In the bottom of a robot's cabinet a row of switchgear on a 35 mm DIN rail, 380 mm long and 2.2 kg in all, has to stand upright on a flat steel tray. The tray has two 5.5 mm holes 320 mm apart, 35 mm in front of the plane behind the devices; the rail has two 4.5 mm holes 364 mm apart, the devices are 90 mm tall and up to 110 mm deep, and leads loop below and above them. There is room for 600 mm of width and 580 mm of height, the air is dry, and 200 are needed a year.

One sheet with one bend does it: a 400 × 400 mm back and a 60 mm foot, laser cut and folded from 2 mm galvanised steel, which needs no paint inside a cabinet. The foot points forward, under the devices, where its two fixing holes can be reached from the open side.

The rail's holes are 250 mm up. That leaves 205 mm under the devices for the leads that turn down to the tray, and 105 mm of sheet behind the loops above. The 2.2 kg hang about 55 mm in front, which makes 1.2 N·m. Over a bend 400 mm long and 2 mm thick that is about 4.5 MPa, so no ribs or side flanges are needed. The foot's holes are 6 mm, half a millimetre over the tray's, to take up the bend's tolerance.

CAD program (FreeCAD, mm):

```python
"""Gear panel."""

import math

import FreeCAD as App
import Part
from FreeCAD import Vector

CLEARANCE = {2: 2.4, 3: 3.4, 4: 4.5, 5: 5.5, 6: 6.6, 8: 9, 10: 11, 12: 13.5}
UP = Vector(0, 0, 1)
PANEL_THICK = 2
GEAR_PANEL = (400, 400, 60)
GEAR_PANEL_FEET = [(-160, -35), (160, -35)]
DIN_RAIL_Z = 250
DIN_SCREWS = (-182, 182)


def drill(at, along, d):
    """A drill through the sheet, starting just outside it."""
    return Part.makeCylinder(d / 2, PANEL_THICK + 1, at - along * 0.5, along)


def angle_section(x, width, leg, sheet):
    """A bent section across X: its back lies on z = 0, and its leg rises at y = 0."""
    bend = 2 * sheet  # outer radius
    inner = bend - sheet
    c = math.sqrt(0.5)

    def p(y, z):
        return Vector(x, y, z)

    edges = [
        Part.LineSegment(p(-width, 0), p(-bend, 0)),
        Part.Arc(p(-bend, 0), p(-bend + bend * c, bend - bend * c), p(0, bend)),
        Part.LineSegment(p(0, bend), p(0, leg)),
        Part.LineSegment(p(0, leg), p(-sheet, leg)),
        Part.LineSegment(p(-sheet, leg), p(-sheet, bend)),
        Part.Arc(p(-sheet, bend), p(-bend + inner * c, bend - inner * c), p(-bend, sheet)),
        Part.LineSegment(p(-bend, sheet), p(-width, sheet)),
        Part.LineSegment(p(-width, sheet), p(-width, 0)),
    ]
    return Part.Face(Part.Wire([e.toShape() for e in edges]))


def gear_panel_holes():
    return [drill(Vector(x, -PANEL_THICK, DIN_RAIL_Z), Vector(0, 1, 0), CLEARANCE[4]) for x in DIN_SCREWS]


def make_gear_panel():
    width, high, foot = GEAR_PANEL
    panel = angle_section(-width / 2, foot, high, PANEL_THICK).extrude(Vector(width, 0, 0))
    return panel.cut([drill(Vector(x, y, 0), UP, 6) for x, y in GEAR_PANEL_FEET] + gear_panel_holes())


result = make_gear_panel()
Part.show(result)
```
